Needed: the outer skin for the lagging on a hot air pipe that slants up through a wind tunnel's ceiling.

- The pipe is 88.9 mm across, carries air at 538 °C and lies on the skin's axis, 25° off vertical.
- The skin covers a straight stretch of 920 mm between two end plates, which are made to suit it. They are of 6 mm stainless steel and fit close round the pipe.
- It passes a 20 mm thick ceiling plate through a round notch in the plate's edge, 280 mm across and centred on the axis at the plate's top face. It leans toward the plate as it rises.
- Ceramic fibre fills the space inside; its conductivity is about 0.1 W/m K.
- The outside must stay below 90 °C in still air at 20 °C.
- The skin carries only itself and the fibre.
- Quantity: one a year.

The ceiling plate's notch sets the largest size and the surface temperature the smallest. A 219 mm tube at 25° reaches 121 mm from the notch's centre toward the plate at its top face, so 19 mm stays free.

With a 1.5 mm wall the inside is 216 mm, which leaves 63 mm of fibre round the pipe. That passes about 330 W per metre, or 480 W/m² at the skin: some 45 K above still air, so about 65 °C. This counts on a painted outside; bare stainless radiates far less and would reach about 85 °C.

End plates that fit close round the pipe make the skin's ends miss the limit. Each passes about 0.8 W/K from the pipe, but together with the skin beside it sheds only about 1 W/K, so the skin reaches some 250 °C there and stays above 90 °C for about 80 mm. The end plates' designer is therefore asked to open them to a 205 mm bore, and the lagging's designer for a ring of calcium silicate insulation inside each end of the skin, which carries it on the pipe instead. The rings are 25 mm thick, 215 mm across and bored 91 mm, since the hot pipe grows by 0.8 mm; their play takes up to 2 mm of the 19 mm at the notch. The fibre between them is cut to 870 mm. Each end plate then gets about 7 W through the insulation. Bored out and lagged over, the upper one sheds heat only through the skin beside it, about 0.35 W/K at this lower temperature, which adds at most 20 K to the skin's 65 °C: about 85 °C. The lower one has the elbow's skin as well and stays cooler.

The lower end plate stays welded to the lagging elbow on the bend below. The elbow is only 70 mm long on the inside of the bend, so a close plate at its foot would still heat the skin's lower end past 90 °C. That plate is asked for with the same bore, and a like ring, eased to the bend. No plate is then welded to the pipe: the elbow, held on the pipe at both ends of the bend, keeps the skin from sliding down.

Above the upper end plate, the pipe and its flange must be lagged together with the air main that they join, which is asked of the main's designer. Left bare, they would radiate some 30 W on to that plate and take it past the limit.

The tube carries almost nothing, so the wall is thin. Stainless 304 needs no protection on its hidden side and welds to stainless end plates.

Tube sawn square to 920 mm needs no rolling and no long seam, which suits a single piece. There are no holes or other features.

The model, in CadQuery:

```python
"""Riser jacket."""

import math
import cadquery as cq


def sin(a):
    return math.sin(math.radians(a))


def cos(a):
    return math.cos(math.radians(a))


TUNNEL_H = 2743
SHOULDER_Z = TUNNEL_H / 2
RISER_TUBE = (219, 1.5)
SUPPLY_END = 40
SUPPLY_RISE = 440
SUPPLY_BEND = 25
SUPPLY_R = 270
SUPPLY_BEND_Z = SHOULDER_Z + SUPPLY_END + SUPPLY_RISE + SUPPLY_R * sin(SUPPLY_BEND)
SUPPLY_RUN = (TUNNEL_H - SUPPLY_BEND_Z) / cos(SUPPLY_BEND)  # from the bend to the ceiling
SUPPLY_SLANT = round(SUPPLY_RUN + 150, -1)  # it ends in a flange over the ceiling
RISER_JACKET_L = SUPPLY_SLANT - 90


def pipe(size, length):
    return cq.Workplane("XY").circle(size[0] / 2).circle(size[0] / 2 - size[1]).extrude(length)


result = pipe(RISER_TUBE, RISER_JACKET_L)
```
